We need a soft lining for the plastic cuff that holds a wearer's forearm in a powered arm.

The cuff is a trough of 41 mm inner radius and 102 mm length. Measured round its axis it runs from −100° to 110°, and its corners are rounded to 14 mm. From 71° onward a raised land, 3 mm high, holds the recessed heads of the fixing screws. A 2.5 mm key reaches two of them through 5 mm holes in the opposite wall, centred at about −91°, and the other two past that wall's edge. The forearm is 76 mm across and rests on the lining with 12 N for hours at a time, over a sleeve or bare skin. The lining must not shift as the arm turns. Supply 150 a year.

Felt suits this: it breathes, it bends into the trough from a flat piece, and it needs only a simple cutter. It is glued in so that it stays put.

The thickness follows from limb and cuff, 41 − 38 = 3 mm, which also brings it level with the raised land. The pad stops at 70°, just short of that land, so the screws stay reachable when the cuff has to come off.

At the other side it ends at −88°, where it laps the key's holes by 0.6 mm but leaves the key itself free, and it stays 4.7 mm inside each end of the trough. Those margins keep its square corners within the cuff's 14 mm rounding, so no felt hangs over the edge.

That leaves a piece about 93 mm long, covering 158° of the limb. The 12 N bears on its projected area, 74 × 93 mm or roughly 6,900 mm², which makes about 1.75 kPa.

The model, in build123d:

```python
"""Forearm pad. Its z runs along the cuff's axis, with the ends of the trough at 42 and 144."""

import math
from types import SimpleNamespace
from build123d import *

PITCH = {2: 0.4, 2.5: 0.45, 3: 0.5, 4: 0.7, 6: 1}
PAD_T = 3
PAD_END = 70
FORE_CUFF = SimpleNamespace(centre=(8, -56.5), r=44, wall=3, x=(42, 144), span=(-100, 110), strap_x=98, corner=14, loops=(-90, 26), patch=1.5, rib=(61, 4, 20, (58, 128)), under=-12.2)


def polar(r, angle):
    return r * math.cos(math.radians(angle)), r * math.sin(math.radians(angle))


def facing(point, way):
    """A place at the point, with its z along the way."""
    return Location(Plane(tuple(point), z_dir=tuple(way)))


def sector(r0, r1, a0, a1):
    """Part of a ring, counterclockwise from a0 to a1."""
    arcs = [Edge.make_three_point_arc(*(polar(r, a) for a in (a0, (a0 + a1) / 2, a1))) for r in (r0, r1)]
    return Face(Wire([*arcs, *(Edge.make_line(polar(r0, a), polar(r1, a)) for a in (a0, a1))]))


def raised(face, z0, z1):
    """The face drawn out from z0 to z1."""
    return Solid.extrude(Pos(0, 0, z0) * face, (0, 0, z1 - z0))


def broken(profile):
    """A turned profile of (diameter, z) corners; a third number breaks that corner."""
    points = []
    for before, (d, z, *edge), after in zip([profile[-1], *profile], profile, [*profile[1:], profile[0]]):
        for other in (before, after) if edge else ():
            step = edge[0] / math.hypot((other[0] - d) / 2, other[1] - z)
            points.append((d + (other[0] - d) * step, z + (other[1] - z) * step))
        points += [] if edge else [(d, z)]
    return points


def turned(profile):
    """The solid of revolution of that profile."""
    return Solid.revolve(Face(Wire.make_polygon([(d / 2, 0, z) for d, z in broken(profile)])), 360, Axis.Z)


def plate(face, z0, z1, holes=()):
    """A flat piece with its holes."""
    with BuildPart() as part:
        add(raised(face, z0, z1))
        if holes:
            add(drilled(holes), mode=Mode.SUBTRACT)
    return part.part


def drilled(holes):
    """The room that those holes take; threads stand at their major diameter."""
    rooms = []
    for h in holes:
        core = h.d - PITCH[h.d] if 0 < h.tap < h.depth else h.d
        mouth = [(h.sink, 0), (h.d, (h.sink - h.d) / 2)] if h.sink else [(h.d, 0)]
        step = [(h.d, h.tap), (core, h.tap)] if core < h.d else []
        rooms.append(facing(h.at, h.way) * turned([(0, 0), *mouth, *step, (core, h.depth), (0, h.depth)]))
    return rooms


def pad_extent(c):
    """Outer radius, angles and length of a cradle's pad."""
    return c.r - c.wall, (c.span[0] + 12, PAD_END), (c.x[0] + c.corner / 3, c.x[1] - c.corner / 3)


c = FORE_CUFF

r, span, z = pad_extent(c)

result = plate(sector(r - PAD_T, r, *span), *z)
```
